- Collects the torque of three planets and hands it to a sun gear on the same axis.
- Datum: the rear face, toward the planets, z = 0.
- Planet pins: three hardened pins, 3.97 mm thick and 10 long, on a 14.03 mm radius, 120 degrees apart; they must stand 6 mm out at the back.
- Sun: hardened stub of 12.06 mm, 3.9 long with a 5 mm bore, pressed in from the front.
- A fixed washer lies at z = 4.2 and must not be pinched.
- Ring gear teeth all round, 39 mm across the tips.
- It has no bearing: the gears centre it.
- 11 N m for a moment; 1,111 rpm; grease.
- Yearly need: 2,000.

With a fixed washer at 4.2 mm, the disc can be 4 mm thick and keep 0.2 mm of running play. That still grips each pin over one pin diameter, for 11 / (3 x 0.01403) = 261 N a pin.

The sun's press fit picks the steel. 0.06 mm on 12 mm is 0.5% of strain, about half of it in the carrier, so the bore sees near 500 MPa of hoop stress. With the fit's pressure that acts like about 750 MPa. Mild steel would yield widely; 42CrMo4 comes near its limit, so the fit is to be tested.

It is a turned disc of 38 mm, which leaves 0.5 mm to the ring's teeth all round, enough to float and centre itself between the planets. The sun's hole is reamed to 12.00 mm and the three pin holes to 3.94 mm, 0.03 tight at most. That stretches the edge of the pin holes for good: it is 0.76% of strain, half of it in the carrier, and would act like about 1,360 MPa, where hardened and tempered 42CrMo4 yields near 750. The yielding reaches 1.97 x √(206,000 x 0.0076 / 750) = 2.8 mm from the pin's middle, so it ends 0.9 mm into a wall of 3 mm, and the steel beyond keeps its grip. A wider hole could leave a pin loose: an h6 pin may be 0.008 mm thinner and a hole reamed to H7 0.012 mm wider, which leaves 0.01 mm of the 0.03. That still presses with about 260 MPa and holds each pin with about 1 kN. The sun's fit adds its own stress round the holes, so the pins' fit is to be tested with the sun pressed in. The pin holes leave 6 mm of metal toward the sun and 3 mm toward the rim. Small chamfers lead in the pins.

The part in CadQuery (millimetres):

```python
"""First carrier."""

from math import cos, radians, sin
import cadquery as cq

EDGE = 0.3
ORBIT_R = 14.03  # centre distance of the shifted teeth
PLANET_ANGLES = (0, 120, 240)
PIN_HOLES = [(ORBIT_R * cos(radians(a)), ORBIT_R * sin(radians(a))) for a in PLANET_ANGLES]
PIN_HOLE_D = 3.94
CARRIER_D = 38
FIRST_CARRIER_T = 4
SUN_STUB_D = 12

result = (
    cq.Workplane("XY")
    .circle(CARRIER_D / 2)
    .circle(SUN_STUB_D / 2)
    .extrude(FIRST_CARRIER_T)
    .edges("%CIRCLE")
    .chamfer(EDGE)
    .faces("<Z")
    .workplane(origin=(0, 0, 0))
    .pushPoints(PIN_HOLES)
    .cskHole(PIN_HOLE_D, PIN_HOLE_D + 2 * EDGE, 90)
)
```
